Design the roof that keeps dripping water out of a robot's cooling inlets and keeps the warm outlet air away from them. The datum is the centre of the fan's top face.

- The fan blows upward through an opening 116 mm across. Four M4 screws reach down into it at the corners of a 105 mm square.
- Twelve inlets, 38 mm across, lie on a 220 mm circle, 38 mm below the datum. Beyond a radius of 148 the surface lies 43 mm below it.
- Drips fall up to 15° off plumb (IP22).
- A smaller roof over the outlet stands on four press-in standoffs with 7.1 mm bodies, on a 140 mm circle, one on the x axis.
- 200 a year.

A round roof with one slope can be spun over a simple former, so it needs no press tool. Half-hard 3003 sheet, 1.5 mm thick, takes the bend at a 6 mm inside radius.

The middle is flat out to a radius of about 86, which gives the fan screws and the standoffs a level seat. From there the sheet falls 31 mm to a rim at radius 166. The inlets end at 110 + 19 = 129, so drips leave the rim 37 mm beyond them. The rim stays 12 mm above the surface below, and air enters through that gap.

The central opening matches the fan's 116. The sheet round it rests on the fan's frame and parts outlet from inlets. The fan's own screws hold it through four 4.5 holes, so it needs no fixings of its own.

The model, in FreeCAD:

```python
"""Canopy. Lies on the fan, parts its outlet from the inlets, and sheds drips 37 beyond them."""

import FreeCAD as App
import Part
from FreeCAD import Vector
from math import atan2, cos, radians, sin, sqrt, tan

CLEAR = {2.5: 2.9, 3: 3.4, 4: 4.5, 5: 5.5, 6: 6.6, 8: 9, 10: 11}
SPUN_BEND = 4
FAN_PITCH = 105
FAN_HOLE = 116
CANOPY_T, CANOPY_TOP, CANOPY_RIM, CANOPY_DROP = 1.5, 86, 166, 31  # the roof over the inlets
CAP_POST = (7.1, 20)
CAP_POST_PCD = 140


def polar(radius, angle):
    return radius * cos(radians(angle)), radius * sin(radians(angle))


def ring_of(diameter, count, start=0):
    return [polar(diameter / 2, start + k * 360 / count) for k in range(count)]


def barrel(diameter, start, end):
    """A cylinder on the z axis between two heights."""
    return Part.makeCylinder(diameter / 2, abs(end - start), Vector(0, 0, min(start, end)))


def drilled(diameter, points, start, end):
    """Flat-ended holes along z."""
    return [barrel(diameter, start, end).translated(Vector(x, y, 0)) for x, y in points]


def square_of(pitch):
    return ring_of(pitch * sqrt(2), 4, 45)


FAN_HOLES, CAP_POSTS = square_of(FAN_PITCH), ring_of(CAP_POST_PCD, 4)
CANOPY_LINE = [(0, 0), (CANOPY_TOP, 0), (CANOPY_RIM, -CANOPY_DROP)]


def spun(corners, thickness):
    """A spun sheet with a flat top and one bend down to its rim."""
    (x0, z0), (x1, z1), (x2, z2) = corners
    slope = atan2(z1 - z2, x2 - x1)
    inner = SPUN_BEND * thickness
    outer = inner + thickness
    centre = Vector(x1 - inner * tan(slope / 2), 0, z1 - inner)

    def on_bend(radius, angle):
        return centre + Vector(radius * sin(angle), 0, radius * cos(angle))

    axis_low, axis_high = Vector(x0, 0, z0), Vector(x0, 0, z0 + thickness)
    rim_low = Vector(x2, 0, z2)
    rim_high = rim_low + Vector(thickness * sin(slope), 0, thickness * cos(slope))
    section = Part.Wire([
        Part.makeLine(axis_low, on_bend(inner, 0)),
        Part.Arc(on_bend(inner, 0), on_bend(inner, slope / 2), on_bend(inner, slope)).toShape(),
        Part.makeLine(on_bend(inner, slope), rim_low),
        Part.makeLine(rim_low, rim_high),
        Part.makeLine(rim_high, on_bend(outer, slope)),
        Part.Arc(on_bend(outer, slope), on_bend(outer, slope / 2), on_bend(outer, 0)).toShape(),
        Part.makeLine(on_bend(outer, 0), axis_high),
        Part.makeLine(axis_high, axis_low),
    ])
    return Part.Face(section).revolve(Vector(0, 0, 0), Vector(0, 0, 1), 360)


part = spun(CANOPY_LINE, CANOPY_T)
part = part.cut([barrel(FAN_HOLE, 0, CANOPY_T), *drilled(CLEAR[4], FAN_HOLES, 0, CANOPY_T), *drilled(CAP_POST[0], CAP_POSTS, 0, CANOPY_T)])

result = part.removeSplitter()
Part.show(result)
```
